The lid of a jewellery box is a frame of four 12 mm wooden walls, 263 wide, 266 deep and 28.5 mm high, with upright corners of 10 mm radius. It needs its visible covering: 3,000 a year, handled daily.

The lower rim closes on a covered body, with 0.5 mm left for your layer. A glazed frame is glued on the upper rim. Inside, a 1.5 mm lining covers the walls down to the lower rim; its edge must not show.

Leave these bare (x from the middle, right as seen from the front):
- hinges, lower rim, rear: 50 mm long at x = 65 either side, reaching 9.5 mm in from the wood's rear face and, on that face, 2.5 mm up from the wood's lower edge;
- lock strike, lower rim, front: 30 mm long at x = 21, reaching 9.7 mm out from the wall's inner face;
- a 7 mm bush, lower rim, front: x = 82, mid-wall;
- two 3 mm pegs, front face: x = 9 either side, 5 mm above the wood's lower edge.

Imitation leather of 0.5 mm fills exactly the room at the lower rim, and its cloth backing takes glue. One unbroken band goes round all four walls, with its only joint a thinned lap in the middle of the rear.

The band is cut oversize, stretched round the walls, pleated over both rims and then trimmed to templates. Trimming in place is more accurate than cutting the openings first, because the material stretches. Round the rims' outer edges it bends on an inside radius of 0.5 mm and an outside one of 1 mm.

On the upper rim it ends at the walls' inner faces, under the glazed frame. On the lower rim it runs 1.5 mm further in and hides the lining's edge. The strike's opening ends at the wall's inner face, so that the 1.5 mm strip runs on past the strike, glued to the lining's edge; an opening that ran on over the lining would leave 30.6 mm of that edge showing. The openings have a little room: 0.3 mm round the hinges and strike length, 7.1 mm for the bush and 3.3 mm for the pegs. Above the hinges, on the rear face, there is none: the leather ends level with them.

The part in OpenSCAD (millimetres):

```openscad
/*
Lid wrap, as it lies on the shut box: x and y from the middle, front toward -y, z from the box's underside.

The wood's lower edge is at z = 85.5.
*/

$fn = 96;

WIDTH = 264;
DEPTH = 267;
SKIN = 0.5; // imitation leather and cloth
CORNER = 10; // upright corners of the core
WALL = 12;
THIN = 3;
LINER = 1.5; // satin on padded card, drawn as one layer
FIT = 0.2;
SLACK = 0.6;
CORE_W = WIDTH - 2 * SKIN;
CORE_D = DEPTH - 2 * SKIN;
INNER_W = CORE_W - 2 * WALL;
INNER_D = CORE_D - 2 * WALL;
LINED_W = INNER_W - 2 * LINER;
LINED_D = INNER_D - 2 * LINER;
JOINT_Z = 85;
FRAME_Z = 114.5;
LID_Z = JOINT_Z + SKIN;
LID_H = FRAME_Z - SKIN - LID_Z;
TRIM = 6;
HINGE_X = 65;
HINGE_L = 50;
HINGE_W = 10;
HINGE_T = 3;
HINGE_ROOM = 0.3;
RING_DROP = 5;
RING_Z = JOINT_Z - RING_DROP;
PEG_X = 9;
UPPER_PEG_Y = 10.5;
PEG_HOLE = 3.3; // room to line up the pegged part in wet glue
HOOK_X = -21;
STRIKE_L = 30;
STRIKE_W = 9;
STRIKE_IN = 5.2;
STRIKE_SEAT_L = STRIKE_L + SLACK;
STRIKE_SEAT_W = STRIKE_IN + STRIKE_W / 2 + FIT;
CELL = 37;
CELLS = 4;
DIVIDER_T = THIN + 2 * SKIN;
GRID = CELLS * CELL + (CELLS - 1) * DIVIDER_T;
PIN_X = (GRID + DIVIDER_T) / 2;
PIN_Y = (WALL - CORE_D) / 2;
PRESSER_BORE = 7.1;

module walls(low, high, grow) {
    hull()
        for (x = [-1, 1], y = [-1, 1], z = [low + SKIN, high - SKIN])
            translate([x * (CORE_W / 2 - CORNER), y * (CORE_D / 2 - CORNER), z])
                rotate_extrude()
                    translate([CORNER - SKIN, 0])
                        circle(r = SKIN + grow, $fn = 32);
}

module lid_core(grow = 0) {
    walls(LID_Z, LID_Z + LID_H, grow);
}

// Where the leather ends: inside either rim, round the hinges and round the pegs.
module rim_trims(hidden_z, peg_y) {
    // hidden
    translate([0, 0, hidden_z])
        cube([INNER_W, INNER_D, TRIM], center = true);
    // lined
    translate([0, 0, JOINT_Z])
        cube([LINED_W, LINED_D, TRIM], center = true);
    // hinges
    for (x = [-HINGE_X, HINGE_X])
        translate([x, DEPTH / 2, JOINT_Z])
            cube([HINGE_L + 2 * HINGE_ROOM, 2 * (HINGE_W + HINGE_ROOM), 2 * HINGE_T], center = true);
    // pegs
    for (x = [-PEG_X, PEG_X])
        translate([x, -CORE_D / 2, RING_Z + peg_y])
            rotate([90, 0, 0])
                cylinder(d = PEG_HOLE, h = TRIM, center = true);
}

module lid_trims() {
    rim_trims(LID_Z + LID_H, UPPER_PEG_Y);
    // strike: ends at the wall's inner face: the leather beyond it hides the lining's edge
    translate([-HOOK_X, -(INNER_D + STRIKE_SEAT_W) / 2, JOINT_Z])
        cube([STRIKE_SEAT_L, STRIKE_SEAT_W, TRIM], center = true);
    // presser
    translate([PIN_X, PIN_Y, JOINT_Z])
        cylinder(d = PRESSER_BORE, h = TRIM, center = true);
}

module leather() {
    difference() {
        lid_core(SKIN);
        lid_core();
        lid_trims();
    }
}

leather();
```
